A car charging connector has a two-part grip, split on its vertical middle plane; design the half at +x. Origin: centre of the connector's rim; y up, z towards the cable; mm.

- Insulator, round with a flat on top: nose 63.3 across at z 41, its flat at y 24.6; flange 68.4 across, its flat at y 27.2, z 41 to 44, to be held here; body 60.2 across, its flat at y 23.1, ending at z 96 with a rubber plug that must stay in.
- A wall holster's rim stops the grip at z 38.3.
- Cable: 14 thick, leaving at y −74.5, z 207.7, pointing 48° down. A rubber boot clips on there, its neck 20 across and 2.6 long.
- Other half: bosses 6.0 across stand 1.5 past the split at (y,z) (28.5,55), (17,108), (−22,106), and 20 before the cable's exit, 12 either side of it. They take 2.9 × 13 screws, heads 5.5.
- 150 N down at (−44,178); 150 N pull on the cable.
- Rain gets in and must get out. −30 to +55 °C.

The grip surrounds a mains cable, gets dropped in frost and is squeezed daily: flame-retardant polycarbonate, injection moulded, 2.5 thick. It tapers from 76 across at the holster to 40 at the boot and bends down with the cable.

The flange sits between the front wall and a rib, with 0.3 of play each way at the split; their draft takes it up towards the side. Another rib stands 0.3 behind the rubber plug. Two more ribs near the exit are cut to 12.8 for the 14 mm cable, so they bite 0.6 a side and take the pull; whether they hold 150 N is to be tested.

Five recesses, 6.2 across and 1.5 deep, receive the other half's bosses and line up the shells. The screw heads sit 4 from the split, which leaves 2.5 of plastic under them.

Screwed together, the halves bend as one tube. Behind the insulator that is 150 × 82 / 8,400 mm³ = 1.5 MPa. Six 3 mm drains lie on the split, along the underside, one for each space that the ribs close off. Three of them, at z 50 and at 33 and 7 before the cable's exit, would miss three pockets, one between the two cable ribs, one round the insulator's end, z 90 to 96, and one round its flange, z 41 to 44: rain would stay there and could freeze. So the other three sit 13.5 before the cable's exit, at z 93 and at z 42.5. Each drain is cut half in either shell; the other half's designer is asked for the same six.

The part in build123d (millimetres):

```python
"""Right handle shell."""

from functools import cache
from math import radians, tan
from build123d import *

WALL, DRAFT, FINE_DRAFT, RIB = 3, 1.5, 0.6, 1.6
BOSS_D = 6.2
PILOT_D = 2.5
CLEAR_M3 = 3.2
CABLE_D = 14
PLAY = 0.3
WELL_D = 51.8
WELL_FLAT = 18.9
SHROUD, CHAMBER_WALL = 5.3, 4.2  # the insulator's wall round its well, at the nose and at the body
FLANGE_Z = 41
CORE_SEAL_Z = 88
CORE_SEAL_T = 8
CARRIER_L = CORE_SEAL_Z + CORE_SEAL_T
SHELL, HANDLE_Z = 2.5, 38.3
GRIP = [(0, 36, 0, 76), (0, 66, 2, 74), (-1, 96, 7, 69), (-17, 140, 28, 50), (-44, 178, 42, 42), (-76, 209, 48, 40)]
STATIONS = [Pos(0, y, z) * Rot(droop, 0, 0) for y, z, droop, _ in GRIP]
TAIL = STATIONS[-1] * Pos(0, 0, -2)
HANDLE_SCREWS = [Pos(0, 28.5, 55), Pos(0, 17, 108), Pos(0, -22, 106), TAIL * Pos(0, 12, -20), TAIL * Pos(0, -12, -20)]
HANDLE_SEAT = 4
SPIGOT = 1.5
BOOT_NECK = 20
GRIP_RIBS, RIB_BITE = (-11, -29), 0.6
DRAIN_D, DRAINS = 3, [place * Rot(90, 0, 0) for place in (
    Pos(0, 0, 42.5), Pos(0, 0, 50), Pos(0, 0, 93), TAIL * Pos(0, 0, -33), TAIL * Pos(0, 0, -13.5), TAIL * Pos(0, 0, -7))]  # one for each space that the ribs close off
UP = (Align.CENTER, Align.CENTER, Align.MIN)
DOWN = (Align.CENTER, Align.CENTER, Align.MAX)


def lean(height, draft=DRAFT):
    return abs(height) * tan(radians(draft))


def nose(inset):
    """The type 2 well's circle and flat."""
    with BuildSketch() as sketch:
        Circle(WELL_D / 2 - inset)
        split(bisect_by=Plane.XZ.offset(inset - WELL_FLAT))
    return sketch.face()


def slab(shape, inset, z0, z1, draft=DRAFT):
    """A shape from z0 to z1, narrowing by its draft."""
    ends = [Pos(0, 0, z0) * shape(inset), Pos(0, 0, z1) * shape(inset + lean(z1 - z0, draft))]
    return Solid.make_loft([end.outer_wire() for end in ends], ruled=True)


def boss(d, bore, tip, root, draft=FINE_DRAFT):
    """A cored post whose wall thickens from its tip to its root."""
    more = lean(root - tip, draft)
    with BuildPart() as post:
        with BuildSketch(Plane.XZ):
            Polygon((bore / 2, tip), (d / 2, tip), (d / 2 + more, root), (bore and bore / 2 - more, root), align=None)
        revolve()
    return post.part


@cache
def grip(under):
    """The handle's body, a given depth under its skin."""
    return Solid.make_loft([place * Rot(0, 0, 180) * Wire.make_circle(row[3] / 2 - under) for place, row in zip(STATIONS, GRIP)])


screwed = True

across = [place * Rot(0, 90, 0) for place in HANDLE_SCREWS]
walls = [(Pos(0, 0, HANDLE_Z - 0.1), 2 * SHELL), (TAIL, 2 * SHELL)]  # both ends
walls += [(Pos(0, 0, z + PLAY + RIB / 2), RIB) for z in (FLANGE_Z + WALL, CORE_SEAL_Z, CARRIER_L)]  # behind the insulator's flange, round its end, behind the rubber plug
walls += [(TAIL * Pos(0, 0, z), RIB) for z in GRIP_RIBS]  # these pinch the sheath
with BuildPart() as room:
    add(grip(SHELL))
    for place, thickness in walls:
        with BuildSketch(place * Rot(0, 90, 0)):
            Rectangle(thickness, 80)
        extrude(amount=40, taper=-FINE_DRAFT, mode=Mode.SUBTRACT)
    with Locations(across):
        add(boss(9.6, 0, 0, 35) if screwed else boss(BOSS_D, PILOT_D, 0, 35), mode=Mode.SUBTRACT)
with BuildPart() as shell:
    add(grip(0))
    split(bisect_by=Plane.YZ)
    split(bisect_by=Plane(Pos(0, 0, HANDLE_Z) * Rot(0, -FINE_DRAFT, 0)))
    split(bisect_by=Plane(TAIL * Rot(0, FINE_DRAFT, 0)), keep=Keep.BOTTOM)
    add(room.part, mode=Mode.SUBTRACT)
    add(slab(nose, -SHROUD - 2 * PLAY, FLANGE_Z + 1, 0, 0), mode=Mode.SUBTRACT)
    add(slab(nose, -CHAMBER_WALL - 0.2, FLANGE_Z + 1, CARRIER_L - 1, FINE_DRAFT), mode=Mode.SUBTRACT)
    Cylinder(CABLE_D / 2 + 1, CARRIER_L + WALL, align=UP, mode=Mode.SUBTRACT)
    with Locations(DRAINS):
        Cylinder(DRAIN_D / 2, 40, align=UP, mode=Mode.SUBTRACT)
    with Locations(TAIL):
        Cylinder(BOOT_NECK / 2, 3 * SHELL, mode=Mode.SUBTRACT)
        Cylinder(CABLE_D / 2 - RIB_BITE, 32, align=DOWN, mode=Mode.SUBTRACT)
    with Locations(across):
        if screwed:
            add(boss(BOSS_D, 0, HANDLE_SEAT, 35), mode=Mode.SUBTRACT)
            Cylinder(BOSS_D / 2, SPIGOT, align=UP, mode=Mode.SUBTRACT)
            Hole(CLEAR_M3 / 2)
        else:
            add(boss(BOSS_D - 0.2, CLEAR_M3, -SPIGOT, 0))

result = shell.part
```
